- Tips a robot's tool flange ±125° about the forearm's head. 1,000 yearly.
- Datum: where bend axis Y meets twist axis X; Y left.
- Inside it: the forearm's head, radius 58, Y−52 to 50, with a 160 flange at its right end; then the bend reducer, 160 across, to Y−101.
- Right: a cover on Y−104 brings the torque; pilot 164.8, twelve M5 and two 6 mm dowels on 176; the dowels centre it.
- Left: bearing cartridges at X0 and X93, body 50, flange 67 seated on Y59, four M4 on 59.5. A 16 mm idler pin at X46.5.
- Three gears on these, 49.5 across, reach Y84 with their screws.
- Twist reducer on X137: spigot 110, 17 deep; ten M6 on 125, 30° apart, gap to the left. Its mitre gear reaches back toward X93.
- Peaks: bend 675 N m, twist 395.
- Greased; sealed to IP67.

The piece is a fork round the forearm's head, at the far end of the arm, so it is aluminium. A356 is sand-cast from two outer half cores and an inner one, brought to T6, and machined from five sides.

The right side is an open ring, 188 mm outside and 165 inside, which slips over the bend reducer and leaves 11.5 mm of wall for the rim screws. Each M5 there must hold 675/(0.088 × 12) = 640 N by friction, with the dowels behind it.

The left side is a flat cheek, 178 × 100 mm, with a 23 mm deep gear room that a plate closes at Y86. The cast room leaves 2 mm round the forearm's head. A shelf joins both sides to a 140 mm ring for the twist reducer.

Both bend-axis bores and the rim's dowel holes are cut in one set-up, so that cover and cartridge line up: the cover's pilot has 0.2 mm of play, and its dowels centre it. Two counterbored M6 ports let grease in and out of the front gear room.

CAD program (FreeCAD, mm):

```python
"""Tilting housing."""

import math
import FreeCAD as App
import Part
from FreeCAD import Vector

WAYS = {"+X": (1, 0, 0), "-X": (-1, 0, 0), "+Y": (0, 1, 0), "-Y": (0, -1, 0), "+Z": (0, 0, 1), "-Z": (0, 0, -1)}
PITCH = {3: 0.5, 4: 0.7, 5: 0.8, 6: 1, 8: 1.25, 10: 1.5, 12: 1.75, 16: 2, 20: 2.5}
POINT = math.tan(math.radians(20)) / 2  # length of a 140 degree drill point, in diameters
STOCK = 3  # machining stock on castings
LEAD_IN = 0.6  # chamfer at the mouth of every seat


def facing(way, x=0, y=0, z=0):
    x_dir = Vector(0, 1, 0) if "X" in way else Vector(1, 0, 0)
    z_dir = Vector(*WAYS[way])
    return App.Placement(Vector(x, y, z), App.Rotation(x_dir, z_dir.cross(x_dir), z_dir, "ZXY"))


def shifted(place, x=0, y=0, z=0):
    return place * App.Placement(Vector(x, y, z), App.Rotation())


def polar(radius, angle):
    return radius * math.cos(math.radians(angle)), radius * math.sin(math.radians(angle))


def ring(circle, count, start=0):
    return tuple(polar(circle / 2, start + k * 360 / count) for k in range(count))


def corners(x, y):
    return (x, y), (-x, y), (-x, -y), (x, -y)


BARREL_R, BARREL_LEFT, BARREL_RIGHT, BEND_FLANGE_D, BEND_FLANGE_T = 58, 50, -52, 160, 20
BEND_FACE = 49
WRIST_DRUM_D, WRIST_DRUM_IN, WRIST_DRUM_OUT, WRIST_DRUM_BORE = 188, -54, BARREL_RIGHT - BEND_FACE - 3, 165
CHEEK_IN, CHEEK_FLOOR, CHEEK_OUT, CHEEK_W, CHEEK_L, CHEEK_R = 52, 63, 86, 100, 178, 14
CROSS_TEETH_RADIUS = 1.5 * 31 / 2
IDLER_X = 2 * CROSS_TEETH_RADIUS
CROSS_X = 4 * CROSS_TEETH_RADIUS
CHEEK_X, TWIST_FACE_X, TWIST_HOUSING_D = IDLER_X, 137, 140
SHELF_ROWS = ((63, -72, 70, -13, 13, 10), (82, -78, 72, -36, 36, 24), (101, -80, 72, -54, 54, 42), (120, -67, 67, -66, 66, 60))  # x, y0, y1, z0, z1, corner
ROUND_COVER_AT, RIM_CIRCLE = facing("-Y", y=WRIST_DRUM_OUT), 176
DRUM_DEPTH = WRIST_DRUM_IN - WRIST_DRUM_OUT + 1
GEAR_COVER_AT, GEAR_COVER_T = facing("+Y", CHEEK_X, CHEEK_OUT), 6
TWIST_BACK = 17
TWIST_DEPTH = TWIST_BACK + 0.3
TWIST_UNIT_AT = facing("+X", TWIST_FACE_X)


def outline(points, place, radius=0):
    """A wire through corners (x, y) or (x, y, radius)."""
    run = []
    for before, here, after in zip([points[-1], *points], points, [*points[1:], points[0]]):
        corner, r = Vector(here[0], here[1], 0), here[2] if len(here) > 2 else radius
        if not r:
            run.append([place.multVec(corner)])
            continue
        a, b = ((Vector(p[0], p[1], 0) - corner).normalize() for p in (before, after))
        half = a.getAngle(b) / 2
        bend = [corner + a * (r / math.tan(half)), corner + (a + b).normalize() * (r / math.sin(half) - r), corner + b * (r / math.tan(half))]
        run.append([place.multVec(p) for p in bend])
    edges = []
    for here, after in zip(run, run[1:] + run[:1]):
        if len(here) > 1:
            edges.append(Part.Arc(*here).toShape())
        edges.append(Part.makeLine(here[-1], after[0]))
    return Part.Wire(edges)


def spin(points, place):
    """Revolves (radius, z) corners about the placement's z axis."""
    upright = App.Placement(Vector(0, 0, 0), App.Rotation(Vector(1, 0, 0), 90))
    face = Part.Face(outline(points, place * upright))
    return face.revolve(place.Base, place.Rotation.multVec(Vector(0, 0, 1)), 360)


def rod(d, start, end, place):
    return Part.makeCylinder(d / 2, end - start, place.multVec(Vector(0, 0, start)), place.Rotation.multVec(Vector(0, 0, 1)))


def drill(place, spots, d, depth, sink=(), blind=False):
    """Cutters for holes; sink: counterbore above the face: diameter, height; blind: a thread with its deeper core hole."""
    r = d / 2
    line = [(0, sink[1]), (sink[0] / 2, sink[1]), (sink[0] / 2, 0), (r, 0)] if sink else [(0, 0), (r, 0)]
    line.append((r, -depth))
    if blind:
        core = d - PITCH[d]
        drilled = depth + 2.5 * PITCH[d]  # a blind thread is drilled so many pitches deeper
        line += [(core / 2, -depth), (core / 2, -drilled), (0, -drilled - POINT * core)]
    else:
        line.append((0, -depth))
    return [spin(line, shifted(place, *spot)) for spot in spots]


def tap(place, spots, size, length, grip):
    """Blind threads for screws of that length, whose heads stand a grip above the face."""
    return drill(place, spots, size, math.ceil(length - grip + 2 * PITCH[size]), blind=True)


def bore(place, steps, faced=0):
    """A stepped bore: (diameter, depth) from the mouth inward, and a faced ring round it."""
    line = [(0, STOCK + 6), (faced / 2, STOCK + 6), (faced / 2, 0)] if faced else [(0, 0)]
    top = 0
    for d, depth in steps:
        line += [(d / 2 + LEAD_IN, -top), (d / 2, -top - LEAD_IN), (d / 2, -depth)]
        top = depth
    return spin([*line, (0, -top)], place)


def blend(body, feature, radius):
    """Joins a feature to the body and fillets the seam."""
    joined = body.fuse(feature).removeSplitter()
    old = Part.Compound([e for e in body.Edges + feature.Edges if not e.Degenerated])
    seam = []
    for e in joined.Edges:
        if e.Degenerated:
            continue
        middle = Part.Vertex(e.valueAt((e.FirstParameter + e.LastParameter) / 2))
        if middle.distToShape(old)[0] > 0.01:
            seam.append(e)
    return joined.makeFillet(radius, seam)


def flow(rows, way="+Z"):
    """Lofts rounded oblongs (level, x0, x1, y0, y1, corner) along that axis."""
    wires = []
    for level, x0, x1, y0, y1, corner in rows:
        wires.append(outline(((x0, y0), (x1, y0), (x1, y1), (x0, y1)), shifted(facing(way), z=level), corner))
    return Part.makeLoft(wires, True, False, False, 8)


def wrist_barrel(place, over=0, stock=0):
    """The forearm's head about the bend axis; over: the room that the fork leaves round it."""
    r, flange = BARREL_R + over, BEND_FLANGE_D / 2 + over
    return spin(((0, BARREL_RIGHT - stock), (flange, BARREL_RIGHT - stock), (flange, BARREL_RIGHT + BEND_FLANGE_T + over, 3), (r, BARREL_RIGHT + BEND_FLANGE_T + over, 8 - over),
                 (r, BARREL_LEFT + stock), (0, BARREL_LEFT + stock)), place)


def tilting_skin():
    skin = flow(SHELF_ROWS, "+X")
    twist = spin(((0, 112), (TWIST_HOUSING_D / 2 - 10, 112), (TWIST_HOUSING_D / 2, 119, 4), (TWIST_HOUSING_D / 2, TWIST_FACE_X + STOCK), (0, TWIST_FACE_X + STOCK)), facing("+X"))
    skin = blend(skin, twist, 8)
    drum = spin(((0, WRIST_DRUM_IN), (WRIST_DRUM_D / 2, WRIST_DRUM_IN, 5), (WRIST_DRUM_D / 2, WRIST_DRUM_OUT - STOCK), (0, WRIST_DRUM_OUT - STOCK)), facing("+Y"))
    skin = blend(skin, drum, 5)
    cheek = Part.Face(outline(corners(CHEEK_L / 2, CHEEK_W / 2), facing("+Y", CHEEK_X, CHEEK_IN), CHEEK_R))
    cheek = cheek.extrude(Vector(0, CHEEK_OUT + STOCK - CHEEK_IN, 0))
    cheek = cheek.makeFillet(5, [e for e in cheek.Edges if abs(e.CenterOfMass.y - CHEEK_IN) < 0.01])
    return blend(skin, cheek, 3)


def tilting_room():
    barrel = wrist_barrel(facing("+Y"), over=2, stock=2)
    # the sand leaves the seats their stock
    cores = [rod(WRIST_DRUM_BORE - 2 * STOCK, -DRUM_DEPTH, STOCK + 4, ROUND_COVER_AT),
             rod(110 - 2 * STOCK, STOCK - TWIST_DEPTH, STOCK + 4, TWIST_UNIT_AT),
             rod(56, TWIST_BACK - TWIST_DEPTH + CROSS_X - TWIST_FACE_X, 0, TWIST_UNIT_AT)]
    for x in (0, CROSS_X):
        cores.append(rod(44, 6, CHEEK_OUT, facing("+Y", x)))
    y, r = CHEEK_FLOOR, 35
    slot = Part.Wire([
        Part.makeLine(Vector(0, y, -r), Vector(CROSS_X, y, -r)),
        Part.Arc(Vector(CROSS_X, y, -r), Vector(CROSS_X + r, y, 0), Vector(CROSS_X, y, r)).toShape(),
        Part.makeLine(Vector(CROSS_X, y, r), Vector(0, y, r)),
        Part.Arc(Vector(0, y, r), Vector(-r, y, 0), Vector(0, y, -r)).toShape(),
    ])
    cores.append(Part.Face(slot).extrude(Vector(0, CHEEK_OUT - CHEEK_FLOOR + 8, 0)))
    return barrel.fuse(cores).removeSplitter()


housing = tilting_skin().cut(tilting_room())

# Takes the stock off the cheek
housing = housing.cut(Part.makeBox(2 * CHEEK_L, STOCK + 1, 2 * CHEEK_W, Vector(CHEEK_X - CHEEK_L, CHEEK_OUT, -CHEEK_W)))

seats = [
    bore(ROUND_COVER_AT, ((WRIST_DRUM_BORE, DRUM_DEPTH),), WRIST_DRUM_D + 6),
    bore(TWIST_UNIT_AT, ((110, TWIST_DEPTH),), TWIST_HOUSING_D + 6),
    bore(facing("+Y", 0, CHEEK_FLOOR), ((68, 4), (50, 12))),
    bore(facing("+Y", CROSS_X, CHEEK_FLOOR), ((68, 4), (50, 49))),  # the one at X93 goes on round its mitre gear
]
for seat in seats:
    housing = housing.cut(seat)

holes = tap(ROUND_COVER_AT, ring(RIM_CIRCLE, 12, 15), 5, 16, 4)
holes += drill(ROUND_COVER_AT, ring(RIM_CIRCLE, 2, 90), 6, WRIST_DRUM_IN - WRIST_DRUM_OUT)  # open behind, so that they also fix the housing for machining
holes += tap(GEAR_COVER_AT, (*corners(70, 40), *corners(24, 42.5)), 4, 12, GEAR_COVER_T)
holes += tap(TWIST_UNIT_AT, tuple(polar(62.5, a) for a in range(45, 316, 30)), 6, 25, 12)
holes += drill(facing("+Y", IDLER_X, 62), ((0, 0),), 16, 10, sink=(20, 2))
holes += drill(facing("+Y", 0, 59), ring(59.5, 4, 45), 4, 7)  # tapped right through the wall
holes += tap(facing("+Y", CROSS_X, 59), ring(59.5, 4, 45), 4, 12, 5)
for way in ("+Z", "-Z"):
    # grease inlet and outlet for the last mitres and the twist reducer, counterbored so that the plugs clear the forearm
    holes += drill(shifted(facing(way, CROSS_X + 9), z=50), ((0, 0),), 6, 24, sink=(13, 12))
housing = housing.cut(holes).removeSplitter()

result = housing
Part.show(result)
```
